- Closes the terminal box of a 380 V motor to IP54. A fitter opens it to connect the cables.
- Datum: centre of the box's upper rim, at its top face.
  - Rim: 137 mm square, 4 mm corner radii, 4 mm thick
  - M3 threads through the rim at (±64.5, ±64.5) mm
  - Sponge seal on the rim, 3 mm thick, to be squeezed to 2 mm; it is stuck to the lid, and is 136 mm square with 21 mm corner radii, so that it passes inside the screws
- Wires and terminals stay below the rim.
- It can be touched, so if it conducts it must be earthed through its screws.
- Oil mist, and drips from above.
- 2,000 a year.

Drips must not stand against the seal, so the lid overlaps the rim. It is 142 mm square, with a 5 mm skirt that reaches 3 mm below the rim's top and clears it by about 0.5 mm a side.

Four pads, 2 mm high, surround the screw holes. They stop on the rim, so the seal is squeezed from 3 to 2 mm however hard the fitter tightens. The screw seats stay free of powder coating, so the screws earth the lid.

The plate is 2 mm thick. Its middle, 120 mm square on top, is raised by 2 mm with 45° sides and hollow beneath, which stiffens the sheet and sheds water without adding a thick spot.

Skirt, pads and raised middle suit a single A380 die casting with 3° outer draft. Only four 3.4 mm holes are drilled.

CAD program (CadQuery, mm):

```python
"""Lid. Z = 0 is the underside of the plate round its raised middle, 2 mm above the rim's top face."""

import cadquery as cq

CLEAR = {2.5: 2.9, 3: 3.4, 4: 4.5, 5: 5.5, 6: 6.6, 8: 9}
FOAM_GAP = 2
DIE_FILLET = 0.6
RIM = 137
RIM_R = 4
LID, LID_T, LID_R, LID_SKIRT, LID_CROWN, LID_DRAFT = 142, 2, 6, 5, (120, 2, 14), 3
LID_SCREW_PITCH = 129
LID_PAD_D = 6.5


def corners(x, y):
    return [(x / 2, y / 2), (-x / 2, y / 2), (-x / 2, -y / 2), (x / 2, -y / 2)]


LID_SCREWS = corners(LID_SCREW_PITCH, LID_SCREW_PITCH)


def rounded_square(side, radius):
    return cq.Sketch().rect(side, side).vertices().fillet(radius)


def lid_casting():
    crown, rise, round_ = LID_CROWN
    hollow = (
        cq.Workplane("XY", origin=(0, 0, -LID_SKIRT))
        .placeSketch(rounded_square(RIM + 1.4, RIM_R + 0.5))
        .extrude(LID_SKIRT, taper=LID_DRAFT + 1)
        .faces(">Z")
        .edges()
        .fillet(DIE_FILLET)
    )
    lid = (
        cq.Workplane("XY", origin=(0, 0, -LID_SKIRT))
        .placeSketch(rounded_square(LID, LID_R))
        .extrude(LID_SKIRT + LID_T, taper=LID_DRAFT)
        .faces(">Z")
        .edges()
        .fillet(1.5)
    )
    raised = (
        cq.Workplane("XY", origin=(0, 0, LID_T))
        .placeSketch(rounded_square(crown + 2 * rise, round_))
        .extrude(rise, taper=45)
    )
    recess = (
        cq.Workplane("XY")
        .placeSketch(rounded_square(crown + rise, round_ - rise / 2))
        .extrude(rise, taper=45)
    )
    # pads that limit the gasket's squeeze
    pad = cq.Solid.makeCone(
        LID_PAD_D / 2 - 0.2, LID_PAD_D / 2, FOAM_GAP, pnt=cq.Vector(0, 0, -FOAM_GAP)
    )
    pads = cq.Workplane("XY").pushPoints(LID_SCREWS).eachpoint(lambda loc: pad.moved(loc))
    return lid.union(raised).cut(hollow).cut(recess).union(pads)


casting = lid_casting()
result = (
    casting.faces(">Z")
    .workplane(origin=(0, 0, 0))
    .pushPoints(LID_SCREWS)
    .hole(CLEAR[3])
)
```
